- Joins a drone motor's bell and propeller to two bearings. Heights are from the arm's top face.
- Bearings: 6 mm bore, at 2 to 7 and 21 to 26 mm. Their inner rings are 8.9 mm across at the face, and the fixed housing ends at 26 mm.
- Bell: 7 mm bore from 28.5 to 36 mm, fixed permanently.
- Propeller: hub 15 mm high on the bell's top, bore 6 H7, held by an M6 nut 7.5 mm high. It must run true.
- Propeller thrust pulls up with 65 N. Torque passes straight from bell to propeller.
- The rotor must come out for new bearings, and needs 0.1 mm of end float so that they are never pinched.
- Speed up to 10,400 rpm, outdoors.
- Quantity: 4,800 a year.

With torque going past it, the shaft has to locate, hold 65 N and resist wear. I turn it from 420 stainless, which hardens and stands outdoor use, then grind the three fits.

From below, a 6 mm journal runs through both bearings. An 8.5 mm collar rests on the upper inner ring without touching anything fixed. A 10 mm flange above it carries the bell, and a 7.03 mm seat gives the bell's bore a 0.03 mm press. The propeller nut therefore clamps hub and bell down on solid metal.

The propeller centres on about 12 mm of shank ground to 5.98 mm. M6 thread follows, and the tip ends 1 mm above the nut.

The foot stops at 1.6 mm and is tapped M3, 9 mm deep. A screw and washer hold the rotor there, over a 0.3 mm shim that leaves the float. In the M3 screw, 65 N gives about 13 MPa. The 6.00 mm journal is a light press in the bearings, so with that screw out the rotor is pressed out upward.

CAD program (FreeCAD, mm):

```python
"""Motor shaft."""

import FreeCAD as App
import Part
from FreeCAD import Vector

BEARING_BORE = 6
BEARING_W = 5
BEARING_Z = (2, 21)
BASE_H = BEARING_Z[1] + BEARING_W
CAP_FLOOR_Z = 28.5
SEAT_Z = 36
CAP_BORE = 7
PRESS = 0.03
COLLAR_D, FLANGE_D, FLANGE_Z, SHANK_D, THREAD_Z, SHAFT_TOP = 8.5, 10, BASE_H + 0.8, 5.98, 48.5, 59.5
SHIM, END_FLOAT = (6.1, 8.5, 0.3), 0.1  # the shim is chosen on fitting, so that the screw cannot pinch the bearings
SHAFT_FOOT = BEARING_Z[0] - SHIM[2] - END_FLOAT
TIP_HOLE = (2.5, 5)
RETAINER_DEPTH = 9


def turned(points):
    """The half section (radius, z) of a round piece, ready to revolve."""
    section = [Vector(r, 0, z) for r, z in points]
    return Part.Face(Part.makePolygon(section + section[:1]))


def shaft_outline():
    """(radius, z) from the lower end: journal, collar for the bearing, flange for the cap, press seat, propeller shank, M6 thread."""
    journal, seat, low, end = BEARING_BORE / 2, (CAP_BORE + PRESS) / 2, SHAFT_FOOT, SEAT_Z - 0.4
    return [(journal - 0.3, low), (journal, low + 0.3), (journal, BASE_H), (COLLAR_D / 2, BASE_H), (COLLAR_D / 2, FLANGE_Z),
            (FLANGE_D / 2, FLANGE_Z), (FLANGE_D / 2, CAP_FLOOR_Z), (seat, CAP_FLOOR_Z),
            (seat, end - 0.8), (seat - 0.4, end), (SHANK_D / 2, end), (SHANK_D / 2, THREAD_Z - 0.5), (3, THREAD_Z), (3, SHAFT_TOP - 0.7), (2.3, SHAFT_TOP)]


shaft = turned([(0, SHAFT_FOOT), *shaft_outline(), (0, SHAFT_TOP)]).revolve(Vector(0, 0, 0), Vector(0, 0, 1), 360)
shaft = shaft.cut(Part.makeCylinder(TIP_HOLE[0] / 2, TIP_HOLE[1], Vector(0, 0, SHAFT_TOP - TIP_HOLE[1])))
shaft = shaft.cut(Part.makeCylinder(3 / 2, RETAINER_DEPTH, Vector(0, 0, SHAFT_FOOT)))
shaft = shaft.cut(Part.makeCylinder(2.5 / 2, RETAINER_DEPTH + 1.5, Vector(0, 0, SHAFT_FOOT)))

result = shaft
Part.show(result)
```
